- Job: hold the swivel of a cable conduit on top of a cast column.
- Datum: the swivel's axis, z = 0 on the column's top face.
- The column's head is about 50 mm square there, with a 33 mm mouth for cables and four M3 threads, 6.5 mm deep, on Ø50 at 45°.
- The swivel has an M32 × 1.5 stem, 8 mm long, under a Ø40 flange. The flange must seat at z = 6, level with the swivel at the conduit's other end.
- The conduit elbow turns just above the flange.
- Load: the weight of conduit and cables, and their drag as the arm swings.
- In plain sight, indoors; 600 a year.

The mouth is wider than the swivel's thread, so the thread needs a piece of its own. I mill it from 6061 flat bar, face it to the 6 mm that sets the swivel's height, and powder coat it with the working faces masked. The M32 × 1.5 thread runs right through and gives four turns. The stem's last 2 mm hang free in the mouth.

The plate is 56 mm square with 3.5 mm corners cut off, so it covers the head's edge all round. Four M3 screws on Ø50 sit in 6 mm counterbores, 3.5 mm deep. Their 3 mm heads stay below the surface, and 2.5 mm of metal remains under them. The counterbores start 22 mm from the axis, 2 mm outside the swivel's flange, so the screws can be reached with the swivel in place.

The part in FreeCAD (millimetres):

```python
"""Tower plate."""

import math
import FreeCAD as App
import Part
from FreeCAD import Vector

CLEAR = {3: 3.4, 4: 4.5, 5: 5.5, 8: 9}
COUNTERBORE = {3: 6, 4: 7.5}
ON_AXIS = [(0, 0)]
HEAD_TOP = 315
TOWER_PLATE_W, TOWER_PLATE_CORNER, DECK = 56, 3.5, 321  # both swivels stand at the height DECK
TOWER_PLATE_SCREWS = (4, 50, 45)
TOWER_PLATE_SEAT = DECK - 3.5
SWIVEL_THREAD = 32


def circle_of(pattern, centre=(0, 0)):
    """Places of a ring of holes: (count, diameter of the ring, first angle)."""
    count, diameter, first = pattern
    angles = [math.radians(first + 360 * k / count) for k in range(count)]
    return [(centre[0] + diameter / 2 * math.cos(a), centre[1] + diameter / 2 * math.sin(a)) for a in angles]


def both_sides(half):
    """A closed outline from its half at +y."""
    return [*half, *[(x, -y) for x, y in reversed(half) if y]]


def octagon(width, corner):
    a, b = width / 2, width / 2 - corner
    points = [Vector(x, y, 0) for x, y in both_sides([(a, b), (b, a), (-b, a), (-a, b)])]
    return Part.Face(Part.makePolygon(points + points[:1]))


def holes(shape, spots, diameter, start, end):
    return shape.cut([Part.makeCylinder(diameter / 2, end - start, Vector(x, y, start)) for x, y in spots])


thick = DECK - HEAD_TOP
plate = octagon(TOWER_PLATE_W, TOWER_PLATE_CORNER).extrude(Vector(0, 0, thick))
plate = plate.makeFillet(1.5, [e for e in plate.Edges if e.BoundBox.ZLength > thick / 2])
plate = holes(plate, ON_AXIS, SWIVEL_THREAD, 0, thick)  # M32 x 1.5 for the conduit's swivel
plate = holes(plate, circle_of(TOWER_PLATE_SCREWS), CLEAR[3], 0, thick)
plate = holes(plate, circle_of(TOWER_PLATE_SCREWS), COUNTERBORE[3], TOWER_PLATE_SEAT - HEAD_TOP, thick)

result = plate
Part.show(result)
```
